One of two landing skids for an 83 g indoor drone. Datum: the craft's centre, with z = 0 at the body's joint plane (mm).
- Two sockets in the body at (23.3, ±23.3): 2.8 across at z −1, widening 0.5° a side toward their mouth at z −6.4, where the last 0.5 mm is countersunk to 3.4 across. They are open above to z 1. The seat round each mouth is 5 across.
- Pushed in from below at the end of assembly; no screws or glue, and no falling out in flight.
- Above the floor: the belly ends at z −17.6, a camera tilts down to −18.2, and a soft aerial wire hangs to about −36.6. None may touch.
- Floor no lower than z −51.
- A flat fall from 1 m puts 0.4 J into each skid.
- 400,000 a year.

A skid has to bend in a fall and spring back, so it is a polypropylene hoop: two legs and a rail, 3 mm round. The rail's underside lies at z −41, which keeps the aerial about 4 mm off the floor.

The legs lean out to x 30.7, which sets the two rails 61 mm apart for a steadier stand. They thicken from 3 to 4.4 mm toward the body, where bending is greatest. The corners turn on a 7 mm radius.

Each peg follows the socket's taper, 0.04 mm tight from the socket's top down to the countersink. Above the socket a 3.0 mm ring springs out and holds it, and the tapered end leads it in. A collar of about 5 mm bears on the seat and takes the landing load, so the peg isn't driven upward.

The mould parts along the sloping hoop and upright through the pegs. Survival of the 0.4 J fall is to be tested.

The model, in build123d:

```python
"""Skid."""

import math
from build123d import *

SEAM = 41  # above the floor
FINE_DRAFT = 0.5  # ribs, bosses and bores
SKIN_ROWS = [
    (17.7, 17.7, 0, 4, 3, 8.6, 15, 0.8, 6, 1.2),
    (19.5, 15.9, 4, 4, 3, 8.6, 13, 0.8, 6, 1.2),
    (22.5, 14.2, 12, 4.2, 3, 8.6, 9, 0.9, 6, 1.2),
    (26, 12.8, 20, 4.4, 3.1, 8.5, 6.5, 1.1, 6, 1.2),
    (31, 11.1, 27.5, 4.5, 3.2, 7.8, 5, 1, 6, 1.3),
    (36.5, 9.8, 34.5, 4.4, 3.2, 7, 4, 0.8, 6, 1.6),
    (42, 8.6, 41, 4.2, 3.1, 6.2, 3.2, 0.6, 5.4, 1.7),
    (47.5, 7.7, 47, 3.9, 3, 5.4, 2.7, 0.5, 4.7, 1.4),
    (53, 6.9, 53, 3.7, 2.9, 4.9, 2.4, 0.4, 4.6, 1.2),
    (57.5, 6.6, 57.5, 3.6, 2.8, 4.7, 2.2, 0.3, 4.6, 1.2),
    (61.5, 7.1, 61.5, 3.5, 2.8, 4.6, 2.8, 0.3, 5.2, 1.6),
    (64, 8.2, 64, 3.4, 2.6, 6.6, 4.6, 2.8, 9, 3),
    (68, 10, 68, 3.3, 2.3, 7.7, 6.8, 4, 16.2, 4.1),
    (73, 12.2, 73, 3.4, 2, 7.9, 9.3, 4.1, 16.2, 4.4),
    (77, 13.3, 76, 3.6, 1.7, 7.9, 11, 4, 16.2, 4),
    (81.5, 13.6, 78, 3.6, 1.6, 7.9, 11.9, 4, 16.2, 3.4),
    (86, 12.1, 79, 3.6, 1.6, 7.9, 11.8, 4, 16.2, 2.4),
    (89.8, 9.2, 79.8, 3.6, 1.6, 7.9, 11.4, 4, 16.2, 1.3),
    (92.2, 5.6, 80.3, 3.6, 1.6, 7.9, 11, 4, 16.2, 0.6),
    (93.2, 2.4, 80.6, 3.6, 1.6, 7.9, 10.7, 4, 16.2, 0.3),
    (93.2, 0, 80.8, 3.6, 1.6, 7.9, 10.3, 4, 16.2, 0.3),
]
UNDERSIDE = -SKIN_ROWS[0][8]
GRIP = 0.04
SKID_U, SKID_X, SKID_D, SKID_FOOT_Y, SKID_BEND = 33, 30.7, 3, 31, 7
SKID_PEG_D, SKID_RING_D, SKID_TOP, SKID_SEAT, SKID_KNEE, SKID_ROOT_D = 2.8, 3, -1, UNDERSIDE - 0.4, UNDERSIDE - 3, 4.4


def slope(angle):
    return math.tan(math.radians(angle))


def both(x, y):
    return [(x, y), (x, -y)]


def pin(d, tip, root, mode=Mode.ADD, draft=FINE_DRAFT):
    """A round boss or cored hole along z, d across at its tip and growing toward its root."""
    radii = (d / 2, d / 2 + abs(root - tip) * slope(draft))
    with Locations((0, 0, (tip + root) / 2)):
        if draft:
            Cone(*(radii if tip < root else radii[::-1]), abs(root - tip), mode=mode)
        else:
            Cylinder(d / 2, abs(root - tip), mode=mode)


def lathe(points, axis=Axis.Z, plane=Plane.XZ, mode=Mode.ADD):
    """A round body from its half section."""
    with BuildSketch(plane) as section:
        Polygon(*points, align=None)
    revolve(section.sketch, axis, mode=mode)


top, knee, rail = SKID_U / math.sqrt(2), SKID_KNEE, SKID_D / 2 - SEAM
neck, ring = (SKID_PEG_D + GRIP) / 2, SKID_RING_D / 2
with BuildPart() as peg:  # its ring springs out above the socket
    lathe([(0, SKID_SEAT), (neck + (SKID_TOP - SKID_SEAT) * slope(FINE_DRAFT), SKID_SEAT), (neck, SKID_TOP + 0.1), (ring, SKID_TOP + 0.3),
           (ring, SKID_TOP + 0.5), (ring - 0.4, SKID_TOP + 1.3), (0, SKID_TOP + 1.3)])
with BuildPart() as skid:
    with BuildLine() as path:
        FilletPolyline((top, top, knee), (SKID_X, SKID_FOOT_Y, rail), (SKID_X, -SKID_FOOT_Y, rail), (top, -top, knee), radius=SKID_BEND)
    with BuildSketch(path.wire() ^ 0):
        Circle(SKID_D / 2)
    sweep(path=path.wire())
    for way in (1, -1):  # the legs thicken toward their collars and pegs
        with Locations(Plane((top, way * top, knee), z_dir=(SKID_X - top, way * (SKID_FOOT_Y - top), rail - knee))):
            Cone(SKID_ROOT_D / 2, SKID_D / 2 - 0.05, 20, align=(Align.CENTER, Align.CENTER, Align.MIN))
    with Locations(*both(top, top)):
        pin(SKID_ROOT_D + 0.4, knee - 0.7, SKID_SEAT, draft=3)
        add(peg.part)

result = skid.part
```
